Background: the rotor of a small servo motor turns at up to 5000 rpm and is balanced by removing metal at both ends of its magnet core. One of these parts sits at each end.

Requirements
- Grip a 16.03 mm shaft seat by itself, at up to 120 °C.
- At the front, fill the 3.5 mm between the core's end and a 20 mm shaft shoulder.
- Lie flat on the core, 26 mm in diameter. Four pegs, 1.4 mm wide and 0.25 mm high, stand out of one end at radius 10.5.
- Magnets surround the core from radius 13 to 15.4 mm and end flush with it. Their flux must not be short-circuited.
- Stay inside the rotor's 31 mm, since the rotor is pushed through a 32 mm bore.
- Allow a correction of 3 g mm at each end.
- 100,000 a year.

The ring touches the magnets' ends, so steel would carry flux from pole to pole. Brass doesn't, and at 8.5 g/cm³ it gives up useful weight to a drill. C360 is turned, bored and parted from bar, then faced on its second side.

The outside is 29 mm, 1 mm inside the rotor's surface all round. A 3 mm hole at radius 12, 2 mm deep at full width plus 0.9 mm for the drill's point, removes 0.14 g, or 1.66 g mm. Two holes 4 mm apart give 3.3 g mm and cover the correction. Beyond 2.4 mm at full width, the point breaks into the recess behind.

The bore is 16 mm, 0.03 less than the seat, and the ring goes on hot. At 120 °C brass has outgrown the steel by about 0.014 mm, which leaves half the grip. A bore at the top of H6 is 0.011 mm wider and keeps only 0.005 mm when hot. Roughness flattened in the fit can take about 0.005 mm too, so such a ring may not grip by itself at 120 °C. It must also be held to the core with retaining compound, and the seat must not be ground under 16.03 mm.

A recess 23.2 mm wide and 0.4 deep faces the core. It clears the pegs, which reach radius 11.2, and leaves a flat land outside them to bear on the core. The bore and the outer edges have 0.4 mm chamfers.

CAD program (CadQuery, mm):

```python
"""Balance ring. Bore 16 H6; it goes on hot, and is drilled to balance the rotor. The recess faces the core and clears its interlocks."""

import cadquery as cq

LEAD_IN = 0.4
CORE_SEAT = 16
BALANCE_D, BALANCE_T, RECESS_D, RECESS_DEPTH = 29, 3.5, 23.2, 0.4


def tube(outside, bore, length):
    return cq.Workplane("XY").circle(outside / 2).circle(bore / 2).extrude(length)


result = (
    tube(BALANCE_D, CORE_SEAT, BALANCE_T)
    .faces(">Z")
    .workplane(origin=(0, 0, BALANCE_T))
    .circle(RECESS_D / 2)
    .cutBlind(-RECESS_DEPTH)
    .edges("%CIRCLE")
    .filter(lambda e: abs(e.radius() - RECESS_D / 2) > 0.1)
    .chamfer(LEAD_IN)
)
```
